Inside an encoder, a small circuit board is screwed flat to an earthed aluminium table, and something must keep its copper off the metal. Measured from the spindle's axis in mm, the board's corners are at (±19, −15), (±19, −29) and (±9, −36.5). Two M2 screws pass at (±14, −22). A header of two rows of five 1 mm pins, 2.54 mm apart both ways and centred at (0, −33.6), pokes through the board into a relief in the table, 18 × 6 mm about the same centre and 2 mm deep. The board carries the optical sensor and, bonded on it, a glass reticle, whose gap to a glass disc is 0.65 mm, so whatever lies under the board must be thin and even. The circuit runs at 5 V or less, at about 100 °C. Yearly need: 4,000.

At 5 V almost any film insulates; what matters is an even thickness, since it lifts the sensor toward the glass. A 0.25 mm PET film does this, stays stable at 100 °C and is stiff enough to lay in place by hand. It is die-cut in one stroke.

The outline is the board's own, so no copper at the edge overhangs bare metal. Two 2.2 mm holes pass the M2 screws, which also hold the film, so it needs no glue.

The ten pins would need ten small holes that must line up. Instead one notch, 13.7 mm wide and open at the outer edge, clears them all. It ends at y = −31.1, about 0.8 mm from the nearest pins. The table is relieved there, so the pins need no film under them.

The model, in build123d:

```python
"""Detector insulator. It keeps the detector board's copper off the earthed housing."""

from build123d import *

CLEARANCE = {2: 2.2, 3: 3.4, 4: 4.5, 5: 5.5, 6: 6.6}
INSULATOR_T = 0.25
LINK_Y = -33.6
LINK_PINS = 5
PIN_PITCH = 2.54
DETECTOR = [(-19, -15), (19, -15), (19, -29), (9, -36.5), (-9, -36.5), (-19, -29)]
DETECTOR_SCREWS = [(-14, -22), (14, -22)]

with BuildPart() as part:
    with BuildSketch():
        Polygon(*DETECTOR[::-1], align=None)
        with Locations((0, LINK_Y - PIN_PITCH)):
            RectangleRounded(LINK_PINS * PIN_PITCH + 1, 4 * PIN_PITCH, 1, mode=Mode.SUBTRACT)
        with Locations(*DETECTOR_SCREWS):
            Circle(CLEARANCE[2] / 2, mode=Mode.SUBTRACT)
    extrude(amount=INSULATOR_T)

result = part.part
```
